- This is the spread tail of a toy spiny lobster, seen from above and behind. It should show five overlapping lobes with fine rays, about 110 mm across.
- Datum: X forward, Y left, Z up from the floor, mm. The body ends at X −80 and is about 16 wide to each side there.
- It is held between two shells. The lower one has bosses with their tops at Z 20.5, the upper one bosses 4 across with their feet at Z 22.7, all at X −73, Y ±7.5, with 2 mm screws through.
- The way in is a notch in the lower shell, Y ±11.8, from Z 20.5 up to the upper shell's rim at Z 26.
- A child may lift the toy by it: 1.5 N at X −120.
- Indoor use, splashes of water. 100,000 a year.

A broad, light, painted shape with fine relief suits moulded ABS. All lobes stand on one flat rim at Z 20.5, so the tool parts there, and they are hollow beneath with a 1.2 mm skin.

A tab 23 mm wide and 2.2 mm thick fills the space between the bosses and takes both screws. Lifting gives 1.5 × 47 = 71 N·mm at the screw line. With the two 2.3 mm holes taken out, the tab sees about 5 MPa.

The weaker place is where the tab meets the fan, because only a 1.5 mm upright wall stands there. Four ribs on the tab run up to that wall, and 0.9 mm ribs carry on behind it for 12.5 mm under the lobes. The tab's ribs stop at Z 25.7, just under the upper shell.

Nine raised rays on each lobe, 0.25 mm high, give the texture.

The model, in CadQuery:

```python
"""Tail fan."""

import math
import cadquery as cq

WALL, SKIN = 1.5, 1.2  # of the upright wall at the notch and of the keels; of the lobes
DRAFT = 0.6
SKIN_DRAFT = 2
CLEAR = 2.3
ABDOMEN_RIM = 26
ABDOMEN_BACK = -80
FAN_RIM, FAN_ROOT, FAN_NOTCH, FAN_TAB, FAN_TAB_HALF = 20.5, ABDOMEN_BACK - 0.3, 19.5, 2.2, 11.5
FAN_LOBES = ((-84, 0, 180, -8, 34, 16, 14, 3.5, 0.08), (-84, 5, 146, -4, 39.5, 14.5, 10, 3.1, 0.05), (-88, 6, 104, -3, 50.5, 14, 6.5, 2.7, 0.1))
FAN_KEELS = ((-84, 0, 180, -2, 27, 8, 15.9, 1.9, -0.2), (-84, 5, 146, 3, 32, 6.5, 11.9, 1.8, -0.2), (-88, 6, 100, 8, 39, 5.5, 8.3, 1.8, -0.2))
FAN_RAYS, FAN_RAY_D, FAN_RAY_RISE = 9, 1.3, 0.25
TAIL_SCREWS = (-73, 7.5)
FAN_RIBS, FAN_RIB_T, FAN_RIB_L = ((3.4, 3), (10.5, 1.6)), 0.9, 14  # y, and width on the tab; thickness and length under the lobes


def both(*places):
    """Each (x, y, ...) and its twin on the other side."""
    return [(x, side * y, *rest) for x, y, *rest in places for side in (1, -1)]


def solids(shapes):
    """These solids on one stack."""
    return cq.Workplane().newObject(list(shapes))


def arch(x, half, rim, crown, n, y=0.0):
    """A half section across X, from the rim's level to the crown's. n: 2 an ellipse, 4 nearly square. It leans in from the rim for draft."""
    rise = crown - rim
    lean = min(math.tan(math.radians(SKIN_DRAFT)) * abs(rise), half / 2)
    turns = [k * math.pi / 200 for k in range(201)]
    heights = [abs(math.sin(t)) ** (2 / n) if 0 < k < 200 else 0 for k, t in enumerate(turns)]
    fine = [cq.Vector(x, y + (half - lean * h) * math.copysign(abs(math.cos(t)) ** (2 / n), math.cos(t)), rim + rise * h) for t, h in zip(turns, heights)]
    run = [0]
    for a, b in zip(fine, fine[1:]):
        run.append(run[-1] + (b - a).Length)
    spots = [(sum(r <= s for r in run) - 1, s) for s in (run[-1] * k / 10 for k in range(1, 10))]
    points = [fine[0], *(fine[i] + (fine[i + 1] - fine[i]) * ((s - run[i]) / (run[i + 1] - run[i])) for i, s in spots), fine[-1]]
    ways = [cq.Vector(0, -lean, way * rise).normalized() * (run[-1] / 10) for way in (1, -1)]
    return cq.Wire.assembleEdges([
        cq.Edge.makeSpline(points, tangents=ways, parameters=list(range(11)), scale=False),
        cq.Edge.makeLine(fine[-1], fine[0]),
    ])


def leaf(x0, x1, half, rise, rim=0.0, n=2.2, full=2.4, skew=0.0):
    """A half egg along X with round ends; full: 2 an ellipse in plan, more is blunter; skew makes the far end the wider."""
    turns = [math.pi * (0.02 + 0.96 * k / 12) for k in range(13)]
    rows = [(-math.cos(t), (1 - abs(math.cos(t)) ** full) ** (1 / full)) for t in turns]
    return cq.Solid.makeLoft([arch((x0 + x1 + (x1 - x0) * u) / 2, half * f * (1 + skew * u), rim, rim + rise * f, n) for u, f in rows])


def block(x0, x1, y0, y1, z0, z1, draft=DRAFT):
    """A rectangular pad or pocket, of these sizes at z0, that narrows toward z1 by the draft."""
    less = abs(z1 - z0) * math.tan(math.radians(draft))
    return (
        cq.Workplane(origin=((x0 + x1) / 2, (y0 + y1) / 2, z0))
        .rect(x1 - x0, y1 - y0)
        .workplane(offset=z1 - z0)
        .rect(x1 - x0 - 2 * less, y1 - y0 - 2 * less)
        .loft(ruled=True)
        .val()
    )


def over_skin(solid, x, y, out):
    """The point this far out from a body's top, square to it."""
    inside = cq.Edge.makeLine(cq.Vector(x, y, 0), cq.Vector(x, y, 100)).intersect(solid)
    spot = max((v.Center() for v in inside.Vertices()), key=lambda p: p.z)
    top = max(solid.Faces(), key=lambda f: f.Center().z)
    return spot + top.normalAt(spot).normalized() * out


def strand(solid, points, d, outs):
    """A round cord along a body's top over these points (x, y), its middle so far out at each: a rib to add, or a groove to cut."""
    line = cq.Edge.makeSpline([over_skin(solid, x, y, out) for (x, y), out in zip(points, outs)])
    start, way = line.positionAt(0), line.tangentAt(0)
    section = cq.Workplane(cq.Plane(start, way.cross(cq.Vector(0, 0, 1)), way)).circle(d / 2).val()
    return cq.Solid.sweep(section, [], line)


def ridge(solid, points, d, rise):
    """It sinks into the skin at both ends."""
    return strand(solid, points, d, [-d / 2 - 0.1, *[rise - d / 2] * (len(points) - 2), -d / 2 - 0.1])


def under(z):
    return cq.Workplane(origin=(0, 0, z - 100)).box(500, 500, 100, centered=(True, True, False))


def fan_places(lobes):
    """The place and the sizes of the middle lobe and of each pair."""
    return [(cq.Location((x, side * y, FAN_RIM), (0, 0, side * heading)), *sizes) for x, y, heading, *sizes in lobes for side in ((1, -1) if y else (1,))]


def fan_lobes(lobes, wall=0.0, past=0.2):
    """A little past the rim. With wall: the rooms under them."""
    return [leaf(x0 + wall, x1 - wall, half - wall, rise - wall + past + k / 10, -past - k / 10, full=full, skew=skew).moved(place)
            for k, (place, x0, x1, half, rise, full, skew) in enumerate(fan_places(lobes))]


def fan_rays():
    """The fine ribs that spread over the outer half of each lobe."""
    for lobe, (place, x0, x1, half, *_) in zip(fan_lobes(FAN_LOBES), fan_places(FAN_LOBES)):
        for k in range(FAN_RAYS):
            aside = 2 * k / (FAN_RAYS - 1) - 1
            reach = 0.96 - 0.1 * aside ** 2
            line = [(x0 + (x1 - x0) * (0.52 + (reach - 0.52) * t / 5), aside * half * (0.5 + 0.04 * t)) for t in range(6)]
            yield ridge(lobe, [(place * cq.Location((x, y, 0))).toTuple()[0][:2] for x, y in line], FAN_RAY_D, FAN_RAY_RISE)


def fan_notch(wall=0.0):
    """The room that the abdomen's end takes from the fan."""
    return block(FAN_ROOT - wall, FAN_ROOT + 30, -FAN_NOTCH - wall, FAN_NOTCH + wall, FAN_RIM - 3, FAN_RIM + 20, -1)


def make_tail_fan():
    fan = (
        cq.Workplane()
        .union(solids(fan_lobes(FAN_LOBES)))
        .union(solids(fan_lobes(FAN_KEELS, past=-2)))
        .union(solids(fan_rays()))
        .cut(under(FAN_RIM))
        .cut(fan_notch())
    )
    ribs = [block(FAN_ROOT - FAN_RIB_L, FAN_ROOT, side * y - FAN_RIB_T / 2, side * y + FAN_RIB_T / 2, FAN_RIM - 1, FAN_RIM + 16, -DRAFT)
            for y, _ in FAN_RIBS for side in (1, -1)]
    room = (
        cq.Workplane()
        .union(solids(fan_lobes(FAN_LOBES, SKIN)))
        .union(solids(fan_lobes(FAN_KEELS, WALL, past=-2)))
        .cut(fan_notch(WALL))
        .cut(solids(ribs))
    )
    tab = block(FAN_ROOT - 1, TAIL_SCREWS[0] + 3.5, -FAN_TAB_HALF, FAN_TAB_HALF, FAN_RIM, FAN_RIM + FAN_TAB, SKIN_DRAFT)
    tab_ribs = [block(FAN_ROOT - 0.9, TAIL_SCREWS[0] + 3, side * y - wide / 2, side * y + wide / 2, FAN_RIM + FAN_TAB, ABDOMEN_RIM - 0.3)
                for y, wide in FAN_RIBS for side in (1, -1)]
    screws = cq.Workplane(origin=(0, 0, FAN_RIM - 1)).pushPoints(both(TAIL_SCREWS)).circle(CLEAR / 2).extrude(4)
    return fan.cut(room).union(tab).union(solids(tab_ribs)).cut(screws)


result = make_tail_fan()
```
